Behind the airlock of a two-chamber glove box is an open bay with hoses, door magnets, sensors and the nuts of a touch screen, all of which a technician must reach from the rear. This part ties the chambers together there: it stands between their acrylic side walls, 228 mm apart, from the level of their roofs down to 428 mm below. On its top edge and the chambers' roofs rests a sheet-metal chassis of about 6 kg, with two M4 screws coming down at ±100 mm from the middle and reaching 10 mm deep; a removable cover is screwed to its rear at ±100 mm, 64 and 364 mm below the roofs. The bay holds room air, and 50 units a year are built.

The part has to be open for hands yet join two chambers, so it is a frame. I rout it in one piece from 10 mm acrylic sheet and cement its full height to the acrylic walls on both sides.

The opening is 172 x 360 mm with 12 mm corner radii, which a router cuts without stopping and which spare the acrylic a sharp corner to crack from. It leaves 28 mm at the sides, so the cover's M4 threads lie in the middle with 14 mm to either edge.

Top and bottom are 34 mm high. The chassis screws go into the top edge, in M4 holes 14 mm deep, which end 48 mm above the cover's upper threads. The thickness is set here too: a 4 mm hole in a 10 mm edge keeps 3 mm on each side.

There is no gas pressure across the frame, so it needs no seal.

The model, in OpenSCAD:

```openscad
/* Bay back, drawn lying flat: y is up, with the chambers' roofs and the frame's top edge at y = 520 and its bottom edge at y = 92. */

$fn = 96;
eps = 0.01;

SIDES = [-1, 1];
ROOF = 520;
WALL = 10;
ROOM = 800;    // a chamber's inside width
MIDDLE = 524;  // and centre
BAY = MIDDLE - ROOM / 2 - WALL;
M4 = 4;
LOCK_FLOOR = 92;
POST_TAP = 14;
BAY_Z = (ROOF + LOCK_FLOOR) / 2;
BAY_HATCH = [172, 360];
HATCH_R = 12;
SCREW_X = 100;
BAY_SCREWS = [for (s = SIDES, t = SIDES) [s * SCREW_X, BAY_Z + t * 150]];

module rounded_rectangle(size, r) {
    offset(r = r)
        square([size[0] - 2 * r, size[1] - 2 * r], center = true);
}

module back() {
    difference() {
        linear_extrude(WALL)
            translate([0, BAY_Z])
                difference() {
                    square([2 * BAY, ROOF - LOCK_FLOOR], center = true);
                    rounded_rectangle(BAY_HATCH, HATCH_R);
                }

        for (p = BAY_SCREWS)
            translate([p[0], p[1], -eps])
                cylinder(h = WALL + 2 * eps, d = M4);

        for (s = SIDES)
            translate([s * SCREW_X, ROOF + eps, WALL / 2])
                rotate([90, 0, 0])
                    cylinder(h = POST_TAP + eps, d = M4);
    }
}

back();
```
